A rubber lip seal for a 20 mm shaft keeps water and grit out of a wheel axle that is only 15 mm thick and made of aluminium. Design the running surface between them. It sits between a bearing's inner ring, 19.2 mm across, and an 18 mm shoulder on the axle, 5.3 mm further out. The seal's two lips touch at 0.9 and 3.1 mm from the ring, and the bearing's outer ring starts at 19.7 mm. The axle turns at 250 rpm; the seal is pushed on last, from the shoulder's side. An end knock, estimated at 8 kN, passes through from shoulder to ring. Make 2,000 a year.

Grit under a lip would soon cut a groove in aluminium, so the lips get a sleeve of hardened 420 stainless steel. Its 20 mm land runs from 0.5 to 3.5 mm and covers both lips. It is ground to h8 and Ra 0.4 by plunging: a traversed grind leaves a fine spiral that can pump water past the lip.

At the outer end the land falls to 18 mm in a cone, which opens the lips as the seal is pushed on. Lip seals want this cone at 15° to 30° to the axis. With a land up to 4.1 mm it would drop 1 mm in 1.2 mm, or 40°, and could fold a lip under. So the land ends at 3.5 mm; the cone is 1.8 mm long, at 29°, and 0.4 mm of land remains beyond the outer lip. At the bearing it tapers to 19 mm, so it touches only the inner ring.

The blank is turned with stock on land and bore, then hardened and ground on both. The bore is 0.04 mm over the journal, which leaves room to bond it and so closes the leak path underneath. At the shoulder, 8 kN on 62 mm² is about 130 MPa, which is easy for this steel.

The model, in FreeCAD:

```python
"""Seal sleeve. z is the distance from the vehicle's middle: the bearing's ring ends at 83.5, and the axle's shoulder stands at 88.8."""

import math
import FreeCAD as App
import Part
from FreeCAD import Vector

FIT = 0.04
AXLE_D = 15
COLLAR_D = 18
COLLAR_X = 88.8
JOURNAL_D = AXLE_D + 0.005  # near the top of its band, js6
OUTER_BEARING_X = 76.5
OUTER_BEARING_W = 7
THRUST_D = (16.8, 19.2)
LAND_D = 20
LAND_END = 87  # leaves 1.8 for the cone, which leads the lips on at 29 degrees
SLEEVE_X = OUTER_BEARING_X + OUTER_BEARING_W
SEAL_X = 83.8
LEAD_IN = 0.3


def turned(*profile):
    """A body of revolution about z through (diameter, z) points."""
    points = [Vector(d / 2, 0, z) for d, z in profile]
    face = Part.Face(Part.makePolygon(points + points[:1]))
    return face.revolve(Vector(0, 0, 0), Vector(0, 0, 1), 360)


SLEEVE_SKIN = [(COLLAR_D, COLLAR_X), (LAND_D, LAND_END), (LAND_D, SEAL_X + 0.2), (THRUST_D[1] - 0.2, SLEEVE_X)]


def sleeve_bore(x0, x1):
    bore = JOURNAL_D + FIT
    return [(bore + 2 * LEAD_IN, x0), (bore, x0 + math.copysign(LEAD_IN, x1 - x0)), (bore, x1 - math.copysign(LEAD_IN, x1 - x0)), (bore + 2 * LEAD_IN, x1)]


result = turned(*SLEEVE_SKIN, *sleeve_bore(SLEEVE_X, COLLAR_X))
Part.show(result)
```
